Background: the right-foot brake pedal of a sports motorcycle. The toe presses the front end down and the tail pushes a master cylinder's rod up and forward.

With the long arm level, from the pivot:

- Pivot bush, pressed in: 15 × 17 × 15 mm long.
- Toe peg: 16 mm across, 125.5 mm forward, fixed from inboard by an M6 countersunk screw; a second place about 15 mm closer.
- Pushrod joint: on a line 22 degrees above level, aft; its distance is open. It sits on a spacer with a 14 mm spigot, 10.5 mm long, and a 20 mm shoulder, held by a through M8 screw. The ball is 23 mm inboard of the lever.
- 400 N at the toe must give at least 1.2 kN; 13 mm of stroke may take 55 mm at the toe.
- A fixed 22 mm footpeg stands 14 mm forward and 23.5 mm up. The lever turns toe-down from level, 20 degrees for height setting plus the stroke.
- Outdoors, gold, light. 600 a year.

The force target allows a tail of 42 mm at most, and the travel limit asks for about 30 at least, or 32 with the rod's slant. I take 36 mm: a ratio of 3.5, 1.4 kN at the joint and 48 mm at the toe. The ratio alone would give 45 mm, but the rod slants out of square with the tail, so its 13 mm can take 22 degrees of swing. At the end of the stroke it is up to 27 degrees out, which raises the load to 1.4 / cos 27° = 1.6 kN.

The joint's offset then puts 1.6 kN × 23 mm = 37 Nm on the tail. So hub and tail are both 15 mm thick, with an 11 mm deep, 14 mm bore for the spigot and 4 mm of metal left behind it for the screw to clamp. The long arm needs only 8 mm. At its worst section, 17.7 mm deep and 19 mm ahead of the pivot, bending gives about 102 MPa.

The stroke adds 22 degrees, 42 in all, and the footpeg is close throughout. Two hollows in the top edge, of 20 and 15 mm radius, let the lever pass it with 2 mm at the tightest point.

It is milled from 6061-T6 and anodised, with the bush and spigot bores masked.

CAD program (CadQuery, mm):

```python
"""Brake lever."""

from math import asin, atan2, cos, hypot, radians, sin
import cadquery as cq

EDGE = 0.8  # chamfer; the arm's inboard edge has none
CLEAR = {5: 5.5, 6: 6.6, 8: 8.5}  # clearance holes
SINK = 2.24  # a countersunk head, in screw diameters
SEAT_EDGE = 0.5
LEVER_T, HUB_T, HUB_R, TIP_R = 8, 15, 12.5, 8
BUSH_D = 17
HUB = (0, 0, HUB_R)
BRAKE_TOES = [(-125.5, 3), (-110, 5.5)]
TAIL_L, TAIL_ANGLE, TAIL_R = 36, 22, 11.5  # drives the pushrod
TAIL = (TAIL_L * cos(radians(TAIL_ANGLE)), TAIL_L * sin(radians(TAIL_ANGLE)))
TAIL_HOLLOW, ARM_HOLLOW = (6.5, 29, -15), (-19, 27, -20)  # clear the footpeg at both ends of the swing
BRAKE_HUB = [HUB, (*TAIL, TAIL_R), TAIL_HOLLOW]
BRAKE_LEVER = [*BRAKE_HUB, HUB, ARM_HOLLOW, (*BRAKE_TOES[1], TIP_R), (*BRAKE_TOES[0], TIP_R), (-105, -42.5, -40)]
SPACER_SEAT_D = 14
SPACER_SEAT_DEPTH = 11


def inboard(depth=0):
    """A workplane seen from inboard, at a depth below the outer face."""
    return cq.Workplane(cq.Plane((0, 0, -depth), (-1, 0, 0), (0, 0, -1)))


def belt(circles):
    """The outline of a belt that runs round the circles."""
    runs = []
    for (x, y, r), (u, v, s) in zip(circles, circles[1:] + circles[:1]):
        a = atan2(v - y, u - x) + asin((r - s) / hypot(u - x, v - y))
        out = (sin(a), -cos(a))
        runs.append(((x + out[0] * r, y + out[1] * r), (u + out[0] * s, v + out[1] * s)))
    line = inboard().moveTo(*runs[0][0])
    for (_, end), (onward, _) in zip(runs, runs[1:] + runs[:1]):
        line = line.lineTo(*end).tangentArcPoint(onward, relative=False)
    return line.close()


def slab(outline, thickness, chamfered="|Z", edge=EDGE):
    return belt(outline).extrude(thickness).faces(chamfered).edges().chamfer(edge)


def lever(outline, hub, toes):
    """The outer face lies at z = 0; the hub stands out inboard."""
    return (
        slab(outline, LEVER_T, ">Z")
        .union(slab(hub, HUB_T))
        .copyWorkplane(inboard(HUB_T))
        .hole(BUSH_D)
        .copyWorkplane(inboard(LEVER_T))
        .pushPoints(toes)
        .cskHole(CLEAR[6], 6 * SINK, 90)
    )


result = (
    lever(BRAKE_LEVER, BRAKE_HUB, BRAKE_TOES)
    .copyWorkplane(inboard(HUB_T))
    .pushPoints([TAIL])
    .cboreHole(CLEAR[8], SPACER_SEAT_D, SPACER_SEAT_DEPTH)
    .copyWorkplane(inboard(HUB_T))
    .pushPoints([TAIL])
    .cskHole(CLEAR[8], SPACER_SEAT_D + 2 * SEAT_EDGE, 90)
)
```
